Four 65 mm propellers on a beginner's drone need a guard that also carries the battery and the feet. Measure from the centre of the frame plate's top face, y to the nose.

Rotor axes are at x ±47, y ±36; the blades turn between 9 and 14 mm below. The plate is 1.5 mm thick. It has 3 mm holes at x ±22.4, y ±8.5 and a slot each side from x 16.3 to 20.0, which a 10 x 1 mm battery strap shares along its inner edge. The hull lies on the plate over these holes; over the slots it is hollow, 3.6 mm high and out to x ±21.6. The hull's belly is 6.3 mm below at y ±41, with a lead well at the nose end only, 8 mm wide, that reaches 8 mm down. From y 44.3 forward its keel drops to 16.6 mm below; it is 10.6 mm wide to each side there and 15.1 at y 55.5. A 31 x 38 mm board and its screws hang to 8 mm below.

The battery is a tube of 18 to 21 mm, up to 70 long. Four rubber feet, 5 mm thick, are glued in by dovetail tongues: neck 3.6, head 5.2, height 3. Their shoulders sit 28 mm below; each takes 22 N on landing.

Expect bumps at walking pace. It must stay on while the strap is open. Yearly need: 60.

Rings close to the blades keep the craft small, so the throat radius is 33.7 mm, 1.2 mm outside the tips on the sides toward the hull and the next ring. There are no struts in the air stream; webs and curved ties join front and rear rings instead. Each ring is a channel with 0.85 mm walls and a rib every 20°, which saves weight. 
On the outer side 1.2 mm would be too little even for a bump at walking pace: the 140 g craft brings 0.14 J at 1.4 m/s, while a ring's free arc would close that gap at about 20 N, having taken only 0.012 J. So each ring swings out there round two more centres, and its own bending takes the bump. I reckon the longer arc, struck off its middle, at 6 N/mm. A bump on the corner then bends it 6.8 mm at 41 N, and the gap there is 8.6 mm. A wall at the side meets two rings with 0.07 J each, which bend 4.8 mm into a gap of 7.7 mm. The struck spot strains by about 3%; sintered PA12 doesn't break at that, but many such bumps may leave the ring slightly bent. This costs about 1.2 g, and the craft grows from 167 x 149 to 180 x 159 mm.

I sinter it in PA12 with the ring axes upright, so the rings keep their shape. The rings' pockets open downward and those in the end beams upward, so they shed their powder.

Pillars seat under the plate, and their 2.8 mm pegs set the rings to the rotors. Two hooks, 1.3 mm thick, catch the slots' outer edges by 0.6 mm; about 3 N frees one.

The battery lies in a trough with 45° flanks, which seats any tube from 18 to 21 mm. A box beam over each end leg bears on the belly, with a saddle for the lead well in both, so the guard fits either way round. The legs end in dovetail slots with 0.1 mm of play a side.

CAD program (CadQuery, mm):

```python
"""Propeller guard."""

import math
import cadquery as cq

STAND = 35  # top of the frame plate over the floor, which a strapped 21700 cell clears by 1.2
ROTOR_X, ROTOR_Y = 47, 36
CARBON_T = 1.5
STRAP_SLOT_X = 16.3
STRAP_SLOT_W = 3.7  # the guard's hooks catch on its outer edge
PEG_AT, PEG_HOLE = (22.4, 8.5), 3  # four holes that set the guard's rings to the motors
THROAT_R, RING_R = 33.7, 36.5
RING_WALL, RING_POCKETS = 0.85, 18  # the rings are ribbed channels, open below
RING_JOINTS = (260, 280, 300)  # degrees from outboard toward the nose at which a front ring stays solid, for its web and tie
RING_CENTRES = [(ROTOR_X, ROTOR_Y), (ROTOR_X + 6.6, ROTOR_Y + 2.4), (ROTOR_X + 4, ROTOR_Y + 6.9)]  # the outer arcs stand off, so that a bump doesn't bend them onto the blade
LIP_Z, THROAT_Z, GUARD_Z = -6.5, -10.6, -14
LIP_R = 35.6  # where the flare meets the top of the lip
FLARE = (LIP_R - THROAT_R) / (LIP_Z - THROAT_Z)
WEB_HALF, WEB_END_R, WEB_Z, WEB_BLEND = 11.6, 4, -10, 1
TIE_X, TIE_W, TIE_Z = 75.2, 2.2, -11
TIE_END, TIE_WINDOW_END, TIE_WINDOW_R = (77, 16), (73.3, 5.5), 1.8
TROUGH_TOP, TROUGH_WALL = -8, 1.2  # vee for cells of 18 to 21 mm
TROUGH_WINDOW, TROUGH_WINDOW_Y = (9, 16), 17
BRIDGE_HALF, BRIDGE_POCKET = 14.4, (8.6, 3)  # a box beam over each end leg seats on the hull's belly
PILLAR_D, PEG_PLAY, PEG_LEAD = 5, 0.2, 0.3  # a pillar on each ring seats under the frame plate, with its peg in a hole
HOOK_W, HOOK_T, HOOK_BARB, HOOK_PLAY, HOOK_LEAD = 7, 1.3, 0.6, 0.1, 1.4  # two hooks keep the guard on while the strap is open; 3 N presses one free
HOOK_BAR = (3, 3)  # width and height of the bar from pillar to pillar that a hook stands on
WING_L, WING_T = 12, 1.6  # wings that keep the strap off the flight board
FOOT_T = 5
FOOT_H = 7
FOOT_TOP = 9
LEG_TOP, LEG_STRUT, LEG_WINDOW_H = 10, 1.6, 7.8  # open legs of the guard, as thick as the feet
TONGUE_NECK, TONGUE_HEAD, TONGUE_H, FOOT_PLAY = 3.6, 5.2, 3, 0.1  # dovetail
FOOT_REACH, FOOT_Z = 41, FOOT_H - STAND
FOOT_POINTS = [(0, FOOT_REACH), (FOOT_REACH, 0), (0, -FOOT_REACH), (-FOOT_REACH, 0)]
BELLY_Z = -6.3
WELL_HALF = 4
WELL_R = 1.5
CELL_D = 18.4
CELL_Z = -18.7
SLEEVE_T = 0.2
PACK_D = CELL_D + 2 * SLEEVE_T
FAR = 100
CORNERS = [(-1, 1), (1, 1), (1, -1), (-1, -1)]  # front left, front right, rear right, rear left
PEG_POINTS = [(sx * PEG_AT[0], sy * PEG_AT[1]) for sx, sy in CORNERS]


def outline(corners):
    """A sketch through corners (x, y) or (x, y, radius)."""
    points = [c[:2] for c in corners]
    clockwise = sum(a[0] * b[1] - b[0] * a[1] for a, b in zip(points, points[1:] + points[:1])) < 0
    points = [cq.Vector(*p) for p in (points[::-1] if clockwise else points)]
    sketch = cq.Sketch().face(cq.Wire.makePolygon(points, close=True))
    for x, y, radius in (c for c in corners if len(c) == 3):
        sketch = sketch.vertices(cq.selectors.NearestToPointSelector((x, y, 0))).fillet(radius).reset()
    return sketch


def both_sides(half):
    return [*half, *((-c[0], *c[1:]) for c in reversed(half) if c[0])]


def prism(corners, reach):
    """An outline (x, z), drawn out along y by reach to both sides."""
    return cq.Workplane("XZ", origin=(0, reach, 0)).placeSketch(outline(corners)).extrude(2 * reach)


def turned(corners, angle=360):
    """A section (radius, height) turned about z."""
    return cq.Workplane("XZ").placeSketch(outline(corners)).revolve(angle, (0, 0, 0), (0, 1, 0))


def copies(body, points):
    """A body set at each of the points (x, y)."""
    return cq.Workplane("XY").pushPoints(points).eachpoint(lambda loc: body.val().moved(loc))


def guard_web():
    """Between a front and a rear ring, blended at its ends."""
    end_x = WEB_HALF + WEB_END_R
    return (
        cq.Workplane("XY", origin=(0, 0, GUARD_Z))
        .rect(2 * WEB_HALF + WEB_END_R, 2 * WEB_END_R + 1)
        .extrude(WEB_Z - GUARD_Z)
        .pushPoints([(-end_x, 0), (end_x, 0)])
        .circle(WEB_END_R)
        .cutBlind(WEB_Z - GUARD_Z)
        .faces(">Z")
        .edges("%CIRCLE")
        .fillet(WEB_BLEND)
    )


def guard_leg():
    """An open leg that ends in a dovetail slot for its foot."""
    window_top = GUARD_Z - LEG_STRUT
    leg = prism(both_sides([(LEG_TOP / 2, GUARD_Z), (FOOT_TOP / 2, FOOT_Z)]), FOOT_T / 2)
    window = both_sides([(LEG_TOP / 2 - LEG_STRUT, window_top, 1), (FOOT_TOP / 2 - LEG_STRUT, window_top - LEG_WINDOW_H, 1)])
    slot = both_sides([(TONGUE_NECK / 2 + FOOT_PLAY, FOOT_Z), (TONGUE_HEAD / 2 + FOOT_PLAY, FOOT_Z + TONGUE_H + FOOT_PLAY)])
    return leg.cut(prism(window, FOOT_T)).cut(prism(slot, FOOT_T))


def ring_centre(angle):
    """The centre of a front ring's arc in a direction: the one that lies furthest out that way."""
    way = math.radians(angle)
    return max(RING_CENTRES, key=lambda c: c[0] * math.cos(way) + c[1] * math.sin(way))


def ring_pockets():
    """The hollows in the underside of all four rings; their roofs follow the flare."""
    inner, outer = THROAT_R + RING_WALL, RING_R - RING_WALL
    knee = THROAT_Z - RING_WALL / 2
    pitch, rib = 360 / RING_POCKETS, math.degrees(RING_WALL / inner)
    section = [(inner, GUARD_Z), (outer, GUARD_Z), (outer, knee + (outer - inner) / FLARE, 0.3), (inner, knee)]
    pocket = turned(section, pitch - rib).rotate((0, 0, 0), (0, 0, 1), (rib - pitch) / 2)
    pockets = cq.Workplane("XY")
    for angle in (k * pitch for k in range(RING_POCKETS)):
        if angle not in RING_JOINTS:
            pockets = pockets.union(pocket.rotate((0, 0, 0), (0, 0, 1), angle).translate((*ring_centre(angle), 0)))
    return pockets.mirror("YZ", union=True).mirror("XZ", union=True)


ring = turned([(0, GUARD_Z), (RING_R, GUARD_Z), (RING_R, LIP_Z, 0.8), (0, LIP_Z)])
duct = turned([(0, GUARD_Z), (THROAT_R, GUARD_Z), (THROAT_R, THROAT_Z, 6), (LIP_R + FLARE, LIP_Z + 1), (0, LIP_Z + 1)])
vee = CELL_Z + PACK_D / 2 * math.sqrt(2)  # apex of the flanks that touch the pack
shell = vee + TROUGH_WALL * math.sqrt(2)
seat_top = TROUGH_TOP - TROUGH_WALL
end_wall = FOOT_T / 2
peg_r, peg_top = (PEG_HOLE - PEG_PLAY) / 2, -HOOK_PLAY
pillar = turned([(0, GUARD_Z), (PILLAR_D / 2, GUARD_Z), (PILLAR_D / 2, -CARBON_T), (peg_r, -CARBON_T), (peg_r, peg_top - PEG_LEAD), (peg_r - PEG_LEAD, peg_top), (0, peg_top)])
catch = STRAP_SLOT_X + STRAP_SLOT_W
face, back, land = catch - HOOK_PLAY, catch - HOOK_PLAY - HOOK_T, HOOK_PLAY + HOOK_BARB
hook = [(back, GUARD_Z), (face, GUARD_Z), (face, HOOK_PLAY), (catch + HOOK_BARB, HOOK_PLAY), (catch + HOOK_BARB, land), (face - HOOK_PLAY, land + HOOK_LEAD), (back, land + HOOK_LEAD)]

guard = cq.Workplane("XY")
for x, y in RING_CENTRES:
    guard = guard.union(copies(ring, [(sx * x, sy * y) for sx, sy in CORNERS]))
guard = guard.union(copies(guard_web(), [(-ROTOR_X, 0), (ROTOR_X, 0)]))

# curved outer ties
(end_x, end_y), (window_x, window_y) = TIE_END, TIE_WINDOW_END
turn_x, turn_y = window_x - 1.7 * TIE_WINDOW_R, window_y + 0.7 * TIE_WINDOW_R
tie = (
    cq.Workplane("XY", origin=(0, 0, GUARD_Z))
    .moveTo(end_x, -end_y)
    .threePointArc((TIE_X, 0), TIE_END)
    .lineTo(end_x, end_y + 3)
    .lineTo(window_x - 2 * TIE_WINDOW_R, end_y + 3)
    .lineTo(turn_x, turn_y)
    .radiusArc(TIE_WINDOW_END, TIE_WINDOW_R)
    .threePointArc((TIE_X - TIE_W, 0), (window_x, -window_y))
    .radiusArc((turn_x, -turn_y), TIE_WINDOW_R)
    .lineTo(window_x - 2 * TIE_WINDOW_R, -end_y - 3)
    .lineTo(end_x, -end_y - 3)
    .close()
    .extrude(TIE_Z - GUARD_Z)
)
guard = guard.union(tie).union(tie.mirror("YZ"))

# the cell's trough with its bridges and strap wings
guard = guard.union(prism(both_sides([(shell - TROUGH_TOP, TROUGH_TOP), (shell - GUARD_Z, GUARD_Z)]), FOOT_REACH + end_wall))
bridge = cq.Workplane("XY", origin=(0, 0, GUARD_Z)).box(2 * BRIDGE_HALF, FOOT_T, BELLY_Z - GUARD_Z, centered=(True, True, False))
guard = guard.union(copies(bridge, [(0, FOOT_REACH), (0, -FOOT_REACH)]))
bridge_pockets = (
    cq.Sketch()
    .rarray(BRIDGE_POCKET[0] + TROUGH_WALL, 2 * FOOT_REACH, 2, 2)
    .rect(*BRIDGE_POCKET)
    .reset()
    .vertices()
    .fillet(0.8)
    .reset()
)
guard = guard.cut(cq.Workplane("XY", origin=(0, 0, GUARD_Z + TROUGH_WALL)).placeSketch(bridge_pockets).extrude(FAR))
# the well for the camera's lead, in both bridges, so that the guard fits either way round
guard = guard.cut(prism(both_sides([(WELL_HALF, 0), (WELL_HALF, TROUGH_TOP, WELL_R)]), FAR))
wing = [(STRAP_SLOT_X, GUARD_Z), (STRAP_SLOT_X, GUARD_Z + WING_T), (shell - GUARD_Z - 2 * WING_T, GUARD_Z + 2 * WING_T)]
guard = guard.union(prism(both_sides(wing), WING_L / 2))
guard = guard.cut(prism(both_sides([(vee - seat_top, seat_top), (vee - GUARD_Z, GUARD_Z)]), FOOT_REACH - end_wall))
# windows for air and for the flight board's set-up socket
windows = (
    cq.Sketch()
    .rarray(1, 2 * TROUGH_WINDOW_Y, 1, 2)
    .rect(*TROUGH_WINDOW)
    .reset()
    .vertices()
    .fillet(2)
    .reset()
)
guard = guard.cut(cq.Workplane("XY", origin=(0, 0, GUARD_Z)).placeSketch(windows).extrude(FAR))

for x, y in RING_CENTRES:
    guard = guard.cut(copies(duct, [(sx * x, sy * y) for sx, sy in CORNERS]))
guard = guard.cut(ring_pockets())

# pillars with their pegs, the hooks on their bars, and the legs
guard = guard.union(copies(pillar, PEG_POINTS))
latch = (
    cq.Workplane("XY", origin=(back, 0, GUARD_Z))
    .box(HOOK_BAR[0], 2 * PEG_AT[1], HOOK_BAR[1], centered=(False, True, False))
    .union(prism(hook, HOOK_W / 2))
)
guard = guard.union(latch).union(latch.rotate((0, 0, 0), (0, 0, 1), 180))
guard = guard.union(copies(guard_leg(), FOOT_POINTS))

result = guard
```
